This part is the foot of a raised floor post and spreads the post's load onto a concrete slab, indoors with occasional condensation; 20,000 are needed a year. Measured from its centre, it takes four M10 anchors on a 110 mm square, and an 82 x 41 mm column stands centrally on it inside a permanently fixed steel U-bracket, which reaches 47.5 mm to each side, 27 mm to the front and 23 mm to the back. The column brings down either 15 kN, 20.5 mm off centre along its long side, or 4.5 kN acting as far out as 64 mm along that side or 43.5 mm across it, and the whole foot must stay within a 180 mm square.

The 4.5 kN case sets the size. It acts up to 64 mm from the centre, so a 150 mm square, reaching 75 mm, keeps it inside the edge. That also leaves 20 mm from each anchor's centre to the edge.

Across the column the load falls 43.5 - 20.5 = 23 mm beyond its face, which bends the plate with 103.5 N m. Over the full width, 6 mm of S235 sees 103,500 / 900 = 115 MPa, against 235. A 4 mm plate would see 259 MPa, past yield.

Mild steel also welds readily to the bracket. The plate is flat, so one stroke of a compound die pierces and blanks it. The 11 mm holes clear M10 anchors and are wider than the thickness, which spares the punches. The corners are rounded to 3 mm, and the part is zinc plated after welding.

CAD program (CadQuery, mm):

```python
"""Base plate."""

import cadquery as cq

HOLE_D = 11
PLATE = 6
BASE, BASE_CORNER, ANCHOR_PITCH = 150, 3, 110

result = (
    cq.Workplane("XY")
    .rect(BASE, BASE)
    .extrude(PLATE)
    .edges("|Z")
    .fillet(BASE_CORNER)
    .faces(">Z")
    .workplane(origin=(0, 0, PLATE))
    .rarray(ANCHOR_PITCH, ANCHOR_PITCH, 2, 2)
    .hole(HOLE_D)
)
```
